Wanted: one blade of a two-blade folding propeller, 34 × 12 inches, for a crop-spraying drone. This rotor turns clockwise seen from above. Datum: the blade's pivot, at mid-height of the root.

- The pivot lies 32 mm from the rotor's axis, and the tip 400 mm from the pivot.
- The root holds a metal eye: 16 mm across, 11.3 mm high, with a 29 × 3 mm flange at mid-height and eight 4.5 mm holes through it on a 22.5 mm circle.
- Washers up to 24 mm across run on both root faces.
- A plate reaches 16 mm from the pivot, 0.7 mm above the root. The hub's arm lies 1 mm below it.
- The blade swings 100° each way. A little further, its neck stops on the hub's block, which is 30 mm wide and whose face lies 20 mm from the pivot, toward the rotor's axis.
- Lift per blade: 47 N in hover at 3,200 rpm, 108 N at most. Expected pull in hover: 1.8 kN.
- Sun, water and crop chemicals, 0 to 40 °C.
- Opposite blades must match in weight.
- 900 a year.

A twisted aerofoil repeated 900 times a year suits injection moulding. I use PA6 with 30% glass, moulded round the eye. The plastic runs through the flange's eight holes, so the eye can't turn or pull out.

The root is a full 38 mm disc with flat faces for the washers. Beyond them the neck swells to about 13 mm, mostly underneath, clear of the plate. Solid, that depth would cool with voids inside. Five grooves about 2 mm wide therefore core it from below, leaving ribs of about 4.4 mm under a 3.5 mm skin.

The blade rises outward by 1.5°. In hover, lift over pull is 47 / 1,800, also 1.5°, so the neck is hardly bent.

The chord is about 70 mm at its widest, or 66 mm seen from above, and the pitch falls from 19° to 6° at the tip. The gate is trimmed on a small flat at the root. Blades are paired by weight, and need a spin test.

The part in build123d (millimetres):

```python
"""CW blade."""

import math
from functools import cache
from build123d import *

WAVE_GAP = 0.7  # room of a wave washer that is 1.6 high when free
BELL_TOP = 81
PIVOT_D = 12
PIVOT_L = 18
PIVOT_IN_HUB = 3
PIVOT_IN_PLATE = 2
HUB_T = 12
THRUST_WASHER_T = 1
HUB_SEAT = BELL_TOP + HUB_T
PROP_PLATE_Z = HUB_SEAT + PIVOT_L - PIVOT_IN_HUB - PIVOT_IN_PLATE
ROOT_D = 38  # full, round a moulded-in metal eye
EYE_BORE, EYE_HUB_D, EYE_FLANGE_D, EYE_FLANGE_T, EYE_BEVEL = PIVOT_D + 0.1, 16, 29, 3, 0.4
EYE_KEYS, EYE_KEY_D, EYE_KEY_R = 8, 4.5, 11.25  # the plastic runs through these holes as well as round the eye
ROOT_T = PROP_PLATE_Z - HUB_SEAT - THRUST_WASHER_T - WAVE_GAP
BLADE_ROWS = [  # x, leading edge, trailing edge, pitch angle, thickness, belly
    (10, 15.5, -15.5, 0, 9.2, 0), (24, 16.5, -18, 4, 11.5, 2), (44, 20, -27, 14, 6.6, 1.5),  # the neck swells out of the root's faces, clear of washers and plate; the belly deepens it underneath
    (73, 26, -38, 19, 4.9, 0), (103, 27, -39, 18, 4.7, 0), (158, 23, -33, 14, 4.6, 0),
    (238, 18, -26, 10, 4.3, 0), (318, 13, -20, 8, 3.3, 0), (373, 10, -14, 7, 2.2, 0), (400, 4, -6, 6, 1.8, 0),
]
BLADE_CONE = 1.5  # the blade rises along the line of its own pull and lift, so that the shank is hardly bent
BLADE_WALL = 3.5  # the shank keeps its depth, and is cored out to this wall
GROOVE_END, GROOVE_PITCH, GROOVE_W = 66, 6.5, 2.4  # narrow, between full ribs in the shank's underside
GROOVE_STARTS = (16, 16.5, 18, 16.5, 16)  # the outer two leave the root's rim whole
SHANK_END = 73  # the section turns from an oval into the airfoil by here
BLADE_EDGE = 0.8  # trailing edge
CUT = Mode.SUBTRACT


def rod(d, a, b, mode=Mode.ADD):
    """A cylinder from a to b in the piece that is being built."""
    a, b = Vector(a), Vector(b)
    add(Solid.make_cylinder(d / 2, (b - a).length, Plane(a, z_dir=b - a)), mode=mode)


def hole(d, a, b):
    rod(d, a, b, CUT)


def block(x, y, z, mode=Mode.ADD):
    """A box between two values on each axis."""
    (x0, x1), (y0, y1), (z0, z1) = sorted(x), sorted(y), sorted(z)
    add(Solid.make_box(x1 - x0, y1 - y0, z1 - z0, Plane((x0, y0, z0))), mode=mode)


def both(v):
    return (-v, v)


def turned(points, axis=Axis.Z, mode=Mode.ADD):
    """Revolves an outline of (radius, height) about Z, or of (radius, x) about X."""
    corners = [(r, 0, h) if axis == Axis.Z else (h, 0, r) for r, h in points]
    revolve(Face(Wire.make_polygon(corners)), axis, mode=mode)


def polar(r, angle, side=0):
    c, s = math.cos(math.radians(angle)), math.sin(math.radians(angle))
    return (r * c - side * s, r * s + side * c)


def blade_line(row, y):
    """Height of the cambered mean line at y."""
    x, lead, trail, angle, *_ = row
    u, rise = (lead - y) / (lead - trail), (x - BLADE_ROWS[0][0]) * math.tan(math.radians(BLADE_CONE))
    return rise + y * math.tan(math.radians(angle)) + (lead - trail) * 0.12 * min(angle / 14, 1) * u * (1 - u)


def blade_section(row):
    x, lead, trail, _, thick, belly = row
    skins, oval = [], max(1 - x / SHANK_END, 0)
    for side, extra in ((1, 0), (-1, belly)):
        points = []
        for u in (0.03, 0.12, 0.3, 0.55, 0.8, 1):
            full = (1 - oval) * 2.6 * math.sqrt(u) * (1 - u) + oval * 2 * math.sqrt(u * (1 - u))
            half = (full * (thick - BLADE_EDGE) + BLADE_EDGE) / 2 + full * extra
            y = lead - u * (lead - trail)
            points.append((x, y, blade_line(row, y) + side * half))
        skins.append(points)
    skin = Edge.make_spline([*skins[0][::-1], (x, lead, blade_line(row, lead)), *skins[1]], parameters=list(range(13)))
    return Wire([skin, Edge.make_line(skins[1][-1], skins[0][-1])])


def blade_wing():
    return Solid.make_loft([blade_section(row) for row in BLADE_ROWS])


EYE_KEY_AT = [polar(EYE_KEY_R, 360 / EYE_KEYS * (k + 0.5)) for k in range(EYE_KEYS)]
EYE_HALF = [(EYE_HUB_D / 2, ROOT_T / 2), (EYE_HUB_D / 2, EYE_FLANGE_T / 2), (EYE_FLANGE_D / 2 - EYE_BEVEL, EYE_FLANGE_T / 2), (EYE_FLANGE_D / 2, EYE_FLANGE_T / 2 - EYE_BEVEL)]
EYE_MOUTH = [(EYE_BORE / 2 + 0.3, ROOT_T / 2), (EYE_BORE / 2, ROOT_T / 2 - 0.3)]


@cache
def make_blade_eye():
    """It takes the bearing on the pivot sleeve, and spreads the pull through the root."""
    upper = [*EYE_MOUTH[::-1], *EYE_HALF]
    with BuildPart() as eye:
        turned([*upper, *[(r, -z) for r, z in upper[::-1]]])
        for x, y in EYE_KEY_AT:
            hole(EYE_KEY_D, (x, y, -EYE_FLANGE_T), (x, y, EYE_FLANGE_T))
        chamfer(eye.edges().filter_by(GeomType.CIRCLE).filter_by(lambda e: abs(e.radius - EYE_KEY_D / 2) < 0.01), EYE_BEVEL)
    return eye.part


@cache
def make_ccw_blade():
    r, half, wing, eye = ROOT_D / 2, ROOT_T / 2, blade_wing(), make_blade_eye()
    with BuildPart() as grooves:
        with BuildSketch(Plane.XY.offset(-2 * half)):
            for k, start in enumerate(GROOVE_STARTS):  # each ends round, at the root's edge
                y = (k - (len(GROOVE_STARTS) - 1) / 2) * GROOVE_PITCH
                SlotCenterPoint(((start + GROOVE_END) / 2, y), (GROOVE_END, y), GROOVE_W)
        extrude(amount=4 * half, taper=1)
        add(Pos(0, 0, -BLADE_WALL) * wing, mode=Mode.INTERSECT)
    with BuildPart() as blade:
        add(wing)
        turned([(0, -half), (r - 0.2, -half), (r, 0), (r - 0.2, half), (0, half)])
        add(grooves.part, mode=CUT)
        hole(EYE_HUB_D, (0, 0, -half), (0, 0, half))
        add(eye, mode=CUT)
        block((-r, 0.21 - r), both(r), both(half), CUT)  # the gate is trimmed on this flat
    return blade.part


@cache
def make_cw_blade():
    with BuildPart() as blade:
        add(mirror(make_ccw_blade(), Plane.XZ, mode=Mode.PRIVATE))
    return blade.part


result = make_cw_blade()
```
